Here's the fixed half of the clasp that holds a wallet by its grommet, 150 a year.

Origin on the swivel axis, y towards the wallet, z to the front. At y = 4.2 a 2 mm cross pin holds a knuckle 8.6 mm in diameter, whose top is at 6.2; it rocks 12 degrees fore and aft.

A sprung jaw turns on a 2 mm pin, 9.7 mm long, at (-1.5, 17.3), in a drum 12 mm across and 6.5 mm thick. It opens 35 degrees clockwise, and its trigger sticks out towards +x. It needs a floor 6.2 mm below its pin, as stop and spring rest. Shut, its tip meets your part along (-5.7, 35.7), (-3.7, 32.9), (-4.9, 29.8).

On the front, centred at (0, 17), sits an oval stone setting, 18.5 by 15 mm, with a recess 7.5 by 4.7 mm and 2.1 mm deep. It stands 4.6 mm high with its stone, and the whole must stay under 16 mm thick.

Snag load: 200 N.

Fork, hub and horn are one lost-wax casting in phosphor bronze, with a slide for the jaw's slot.

The hub is an oval, 17.8 by 14.4 mm, and 9.6 mm thick. With the setting that makes 14.2 mm, inside the limit. The 6.8 mm slot leaves cheeks of 1.4 mm, and its floor stops the jaw open.

An oval boss on the front, 7.2 by 4.4 mm and 1.9 mm high, sets the stone's mount straight. It also closes the jaw's pin hole: the 9.7 mm pin, put in from the back, runs just past the hub's front, and the boss covers it.

The horn is 8.8 mm thick at its root and tapers to about 4 mm at the tip. The jaw's lip laps under it, so the horn takes a share of the pull.

The fork's gap is 8.9 mm, between ears 3 mm thick. At 200 N the pin presses on each with 100 / (3 × 2), about 17 MPa. Both ears are countersunk for a riveted pin.

The part in CadQuery (millimetres):

```python
"""Snap body."""

from math import cos, radians, sin, sqrt
import cadquery as cq

EDGE_R = 0.4
POINT = 0.3  # a drill's point by its diameter
PIN_D = 2
PIVOT_L = 9.7
DRUM_T = 6.5
SIDE_PLAY = 0.15
WIRE = 1.1
COIL_D = 8.5
FIXED_LEG = -15
FIXED_L = 6
FLOOR = (COIL_D + WIRE) / 2 * cos(radians(FIXED_LEG)) - FIXED_L * sin(radians(FIXED_LEG))
SLOT_W, SLOT_R = DRUM_T + 2 * SIDE_PLAY, 0.5
CLEAR = 70  # a cut that runs right out
CUSHION = 4.6, 2.6  # how far a rounded edge reaches in and down
RING = [((-7, 19), (-3, 22), 8.8), ((-8.8, 23.4), (-5.1, 24.9), 7.8), ((-9.6, 28), (-6, 27.7), 4.6), ((-8.2, 31.9), (-5.3, 30), 3.9),
        ((-4.9, 34.4), (-3.3, 31.4), 3.8), ((-1, 35.2), (-0.7, 32.1), 3.8), ((2.7, 35.1), (2.1, 32.3), 4.2), ((6.4, 33.2), (4.1, 30.9), 4.9),
        ((8.6, 29.1), (4.9, 28.1), 6.2), ((9.2, 24.6), (4.3, 24.7), 6.2), ((9.2, 21.2), (2.5, 22), 6.2)]  # the jaw's back is deepened to bear the proof pull
SEAM = (-5.7, 35.7), (-3.7, 32.9), (-4.9, 29.8)  # the jaw's inner lip laps under the horn
HUB_AT = (0, 17)
JAW_AT = (-1.5, 17.3)
HUB, HUB_T, BOSS, BOSS_H = (17.8, 14.4), 9.6, (7.2, 4.4), 1.9
JAW_ROOM = 8
FORK_W, FORK_GAP, FORK_FOOT, FORK_TOP = 15, 8.9, 1.9, 6.7
FORK_T, FORK_R = 5.6, 2
BAND_H, BAND_OUT = 1.5, 0.4
KNUCKLE_AT = 4.2
PIN_HEAD = 3


def pivot_hole():
    """Drilled from the back, through both cheeks, and blind in the boss."""
    return (
        cq.Workplane("XZ", origin=(*JAW_AT, -HUB_T / 2))
        .polyline([(0, 0), (PIN_D / 2, 0), (PIN_D / 2, PIVOT_L), (0, PIVOT_L + POINT * PIN_D)])
        .close()
        .revolve(360, (0, 0), (0, 1))
    )


def unit_corner(weight=0.7):
    """A conic from (0, -1) to (-1, 0), drawn toward the origin by its weight."""
    rise = sqrt(1 - weight**2)
    arc = cq.Edge.makeThreePointArc(cq.Vector(weight, -rise, 0), cq.Vector(1, 0, 0), cq.Vector(weight, rise, 0))
    along, across, back = weight / (2 * rise**2), 1 / (2 * rise), 1 / (2 * rise**2)
    return arc.transformGeometry(cq.Matrix([[along, -across, 0, -back], [along, across, 0, -back], [0, 0, 1, 0]]))


def cushioned(rows):
    """A flowing bar through sections with rounded edges."""
    unit = unit_corner()
    sections = []
    for outer, inner, thick in rows:
        outer, inner = cq.Vector(*outer, 0), cq.Vector(*inner, 0)
        span = outer - inner
        plane = cq.Plane((outer + inner) * 0.5, span, span.cross(cq.Vector(0, 0, 1)))
        inward, down = (min(0.4 * span.Length, reach) for reach in CUSHION)
        x, y = span.Length / 2, thick / 2

        def corner(i, j):
            return unit.transformGeometry(cq.Matrix([[i * inward, 0, 0, i * x], [0, j * down, 0, j * y], [0, 0, 1, 0]]))

        def line(start, end):
            return cq.Edge.makeLine(cq.Vector(*start, 0), cq.Vector(*end, 0))

        section = cq.Wire.assembleEdges([
            corner(1, 1),
            line((x - inward, y), (inward - x, y)),
            corner(-1, 1),
            line((-x, y - down), (-x, down - y)),
            corner(-1, -1),
            line((inward - x, -y), (x - inward, -y)),
            corner(1, -1),
            line((x, down - y), (x, y - down)),
        ])
        sections.append(section.moved(cq.Location(plane)))
    return cq.Workplane(obj=cq.Solid.makeLoft(sections))


def jaw_slot():
    """Open toward the trigger; its floor stops the jaw open."""
    start, middle = ((FLOOR * cos(radians(a)), FLOOR * sin(radians(a))) for a in (120, 195))
    return (
        cq.Workplane("XY", origin=(*JAW_AT, -SLOT_W / 2))
        .moveTo(*start)
        .threePointArc(middle, (0, -FLOOR))
        .lineTo(CLEAR, -FLOOR)
        .lineTo(CLEAR, JAW_ROOM)
        .lineTo(-FLOOR / 3, JAW_ROOM)
        .close()
        .extrude(SLOT_W)
        .faces("|Z").edges().fillet(SLOT_R)
    )


def ring_part():
    """The horn is what the seam keeps of the ring."""
    keep = (
        cq.Workplane("XY", origin=(0, 0, -HUB_T))
        .polyline([*SEAM, (0, HUB_AT[1]), (-CLEAR, 0), (-CLEAR, SEAM[0][1])])
        .close()
        .extrude(2 * HUB_T)
    )
    return cushioned(RING).intersect(keep)


drilled = True

hub = cq.Workplane("XY", origin=(*HUB_AT, -HUB_T / 2)).ellipse(HUB[0] / 2, HUB[1] / 2).extrude(HUB_T)
# sets the bezel straight
boss = cq.Workplane("XY", origin=(*HUB_AT, HUB_T / 2)).ellipse(BOSS[0] / 2, BOSS[1] / 2).extrude(BOSS_H)

half = [(FORK_FOOT, FORK_T / 2), (FORK_TOP + 1, FORK_T / 2), (JAW_AT[1] - FLOOR, HUB_T / 2 - 0.2), (HUB_AT[1] - 2, HUB_T / 2 - 0.2)]
fork = (
    cq.Workplane("YZ", origin=(-FORK_W / 2, 0, 0))
    .polyline([(y, -z) for y, z in half] + half[::-1])
    .close()
    .extrude(FORK_W)
    .edges("|X").edges("<Y").fillet(FORK_R)
    .faces("|X").edges().fillet(EDGE_R)
)

band = (
    cq.Workplane("ZX", origin=(0, FORK_TOP + 0.1, 0))
    .rect(FORK_T + 2 * BAND_OUT, FORK_W + 2 * BAND_OUT)
    .extrude(BAND_H)
    .edges("|Y").fillet(2 * BAND_OUT)
    .faces("|Y").edges().fillet(1.5 * BAND_OUT)
)

gap = cq.Workplane("XY", origin=(0, FORK_TOP / 2, 0)).box(FORK_GAP, FORK_TOP, HUB_T)

body = ring_part().union(hub).union(boss).union(fork).union(band).cut(gap).cut(jaw_slot())

if drilled:
    body = body.cut(pivot_hole())
    for plane, x in ("YZ", FORK_W / 2), ("ZY", -FORK_W / 2):
        body = (
            body.copyWorkplane(cq.Workplane(plane, origin=(x, KNUCKLE_AT, 0)))
            .cskHole(PIN_D, PIN_HEAD, 90, FORK_W / 2)
        )

result = body
```
